Where a long wall and an end wall of a case meet, the raw panel edges show. This part covers that upright corner and ties the two panels together.

Datum: the corner line of the two outer frame faces, with height measured from the frame's bottom face.

- Both panels' skins lie 1 mm inside the frame faces and are flat for 9.5 mm from the corner line. The end panel's edge stops 2 mm from the long face.
- Above, a rim begins at 107 mm.
- Below, a pressed cap covers the corner up to 41 mm and must hide and trap this part's end.
- Under the cap, on the long face, a shim of 6 mm diameter sits 37 mm up and 10.5 mm in from the corner line. It must stay clear.
- Also on the long face, the case's lower rail reaches up to 33 mm and ends 4.2 mm from the corner line. Its wall fills the same 1 mm step, so it must stay clear too.
- The part is glued on, and takes knocks in carrying.
- Needed: 240,000 a year.

A plain angle covers both edges, and at this length an extrusion is the simple way to make it: aluminium 6063-T6, sawn and anodised.

The legs are 9 mm wide, inside the 9.5 mm flat margin, and 1 mm thick, so they fill the step between skin and frame face. The outer corner has a 2 mm radius and the inner one 1 mm. The end panel stops 2 mm from the long face, so it clears that inner round. Three shallow flutes run along each leg.

The top end is cut square to butt against the rim. The lower end comes to a point, made by one slanting saw cut through both legs. The point runs well under the cap, while the legs' edges end at 40 mm, still 1 mm inside the cap's cover. The 45° slope passes the shim with about 0.2 mm to spare and the rail with about 1.6 mm; a square end that far under the cap would run into both.

The model, in CadQuery:

```python
"""Base upright, drawn upside down: the pointed lower end is at +Z, and z = 0 lies 70 mm above the frame's bottom face."""

import cadquery as cq

BASE_H = 117
WALL = 1  # of all profiles
RAIL = 33
ANGLE = 9
ANGLE_R = 2
RIM = 10
FLUTE_W, FLUTE_DEEP, FLUTE_PITCH = 1.3, 0.15, 1.5
ANGLE_POINT = 2  # under a cap an angle ends in a point, which passes the shim
BASE_UPRIGHT = BASE_H - RIM - RAIL

length = BASE_UPRIGHT
bottom = cq.Workplane("XY", origin=(0, 0, -length / 2))

angle = (
    bottom
    .polyline([(0, 0), (ANGLE, 0), (ANGLE, WALL), (WALL, WALL), (WALL, ANGLE), (0, ANGLE)])
    .close()
    .extrude(length + ANGLE_POINT)
)
angle = angle.edges("|Z").edges(cq.selectors.NearestToPointSelector((0, 0, 0))).fillet(ANGLE_R)
angle = angle.edges("|Z").edges(cq.selectors.NearestToPointSelector((WALL, WALL, 0))).fillet(ANGLE_R - WALL)

for along in (ANGLE_R + k * FLUTE_PITCH for k in (1, 2, 3)):
    flute = [(along - FLUTE_W / 2, 0), (along, FLUTE_DEEP), (along + FLUTE_W / 2, 0)]
    for points in (flute, [(y, x) for x, y in flute]):
        angle = angle.cut(bottom.polyline(points).close().extrude(length + ANGLE_POINT))

# the pointed end
slant = cq.Plane(origin=(0, 0, length / 2 + ANGLE_POINT), xDir=(1, -1, 0), normal=(1, 1, 1))
angle = angle.cut(cq.Workplane(slant).rect(4 * ANGLE, 4 * ANGLE).extrude(ANGLE))

result = angle
```
